The cap closes the top of a machining spindle's housing, lets cooling air in and carries the fan, which must come off with it. Heights count from the housing's top face, positions from the spindle axis.

- Housing outline: x from -54 to 57 mm, y ±57 mm, the two corners at +x cut by 3 mm. The cap sits flush with it.
- Housing threads: M4, 13 mm deep, at x ±36, y ±51.
- Fan below: 80 mm frame, 77 mm air bore, 4.5 mm through holes on a 71.5 mm square. Its impeller turns 2 mm below the frame's face.
- Air: 15 litres a second, with little loss. The fins further on pass 960 mm².
- No finger may reach the impeller (IP20).
- Height at most 15 mm, with nothing standing proud on top.
- Dry shop air with chips; 300 a year.

The cap is a guard, an air inlet and the fan's bracket in one. At 300 a year I mill it from aluminium 6061-T6 plate and anodise it; a casting die wouldn't pay.

It is 10 mm thick. A 77 mm recess, 6 mm deep from below, matches the fan's bore and leaves a 4 mm grille, which keeps the slots 8 mm above the impeller. Twelve curved slots, 5 mm wide, stop a finger and suit a small end mill. They open about 2,350 mm², over twice the area of the fins. The rings between them are 2 mm wide, tied by spokes of at least 3.5 mm.

The four housing screws sit in 8 mm counterbores 4.5 mm deep, so a 4 mm head on a 0.5 mm washer ends flush. Four M4 threads on the 71.5 mm square take the fan's screws from below, so fan and cap lift off together. The top edges have 3 mm chamfers, except along the two y sides.

The model, in FreeCAD:

```python
"""Cap."""

import math

import FreeCAD as App
import Part
from FreeCAD import Vector

WIDTH = 114
HALF = WIDTH / 2
BEVEL = 3  # chamfers, corner cuts, and how far the back lies inside x = -HALF
CAP_T = 10
FAN_BORE = 77
FAN_PITCH = 71.5
GRILLE_T, GRILLE_W = 4, 5
GRILLE = [(21, 66), (28, 72), (35, 76)]  # radius and angle of the slots
SCREWS = {2.5: (2.05, 2.9, 4.5, 2), 3: (2.5, 3.4, 5.5, 2.5), 4: (3.3, 4.5, 7, 3), 5: (4.2, 5.5, 8.5, 4), 6: (5, 6.6, 10, 5), 8: (6.8, 9, 13, 6)}
M4_SEAT_D = 8
CAP_SCREW_GRIP = 5.5


def corners(x, y):
    return [(x, y), (-x, y), (-x, -y), (x, -y)]


CAP_SCREWS = corners(36, 51)
FAN_SCREWS = corners(FAN_PITCH / 2, FAN_PITCH / 2)


def outline(front, back=0):
    """Outline of the cap, with its back BEVEL inside x = -HALF and its corner cuts."""
    rear = [(back - HALF, HALF), (BEVEL - HALF, HALF - back + BEVEL)] if back else [(BEVEL - HALF, HALF)]
    half = [(HALF, HALF - front), (HALF - front, HALF), *rear]
    return half + [(x, -y) for x, y in reversed(half)]


def arc_slots(radius, angle, width):
    """Four curved slots round the axis."""
    c, s = math.cos(math.radians(angle / 2)), math.sin(math.radians(angle / 2))
    r = width / 2
    outer, inner = radius + r, radius - r
    tip_x, tip_y = radius * c - r * s, radius * s + r * c
    arcs = [
        Part.Arc(Vector(outer * c, -outer * s, 0), Vector(outer, 0, 0), Vector(outer * c, outer * s, 0)),
        Part.Arc(Vector(outer * c, outer * s, 0), Vector(tip_x, tip_y, 0), Vector(inner * c, inner * s, 0)),
        Part.Arc(Vector(inner * c, inner * s, 0), Vector(inner, 0, 0), Vector(inner * c, -inner * s, 0)),
        Part.Arc(Vector(inner * c, -inner * s, 0), Vector(tip_x, -tip_y, 0), Vector(outer * c, -outer * s, 0)),
    ]
    slot = Part.Face(Part.Wire([arc.toShape() for arc in arcs]))
    return [slot.rotated(Vector(0, 0, 0), Vector(0, 0, 1), turn) for turn in (0, 90, 180, 270)]


points = [Vector(x, y, 0) for x, y in outline(BEVEL)]
cap = Part.Face(Part.makePolygon(points + points[:1])).extrude(Vector(0, 0, CAP_T))

# Chamfers on the front, the back and the two corner cuts
for face in [f for f in cap.Faces if abs(f.normalAt(0, 0).x) > 0.5]:
    edge = face.CenterOfMass + Vector(0, 0, CAP_T / 2 - BEVEL)
    slope = App.Rotation(Vector(0, 0, 1), face.normalAt(0, 0) + Vector(0, 0, 1))
    waste = Part.makeBox(2 * WIDTH, 2 * WIDTH, WIDTH, Vector(-WIDTH, -WIDTH, 0))
    cap = cap.cut(waste.transformed(App.Placement(edge, slope).toMatrix()))

# Air inlet
cap = cap.cut(Part.makeCylinder(FAN_BORE / 2, CAP_T - GRILLE_T))
for radius, angle in GRILLE:
    cap = cap.cut([slot.extrude(Vector(0, 0, CAP_T)) for slot in arc_slots(radius, angle, GRILLE_W)])

for x, y in CAP_SCREWS:
    cap = cap.cut(Part.makeCylinder(SCREWS[4][1] / 2, CAP_T, Vector(x, y, 0)))
    cap = cap.cut(Part.makeCylinder(M4_SEAT_D / 2, CAP_T - CAP_SCREW_GRIP, Vector(x, y, CAP_SCREW_GRIP)))
for x, y in FAN_SCREWS:
    cap = cap.cut(Part.makeCylinder(4 / 2, CAP_T, Vector(x, y, 0)))

result = cap
Part.show(result)
```
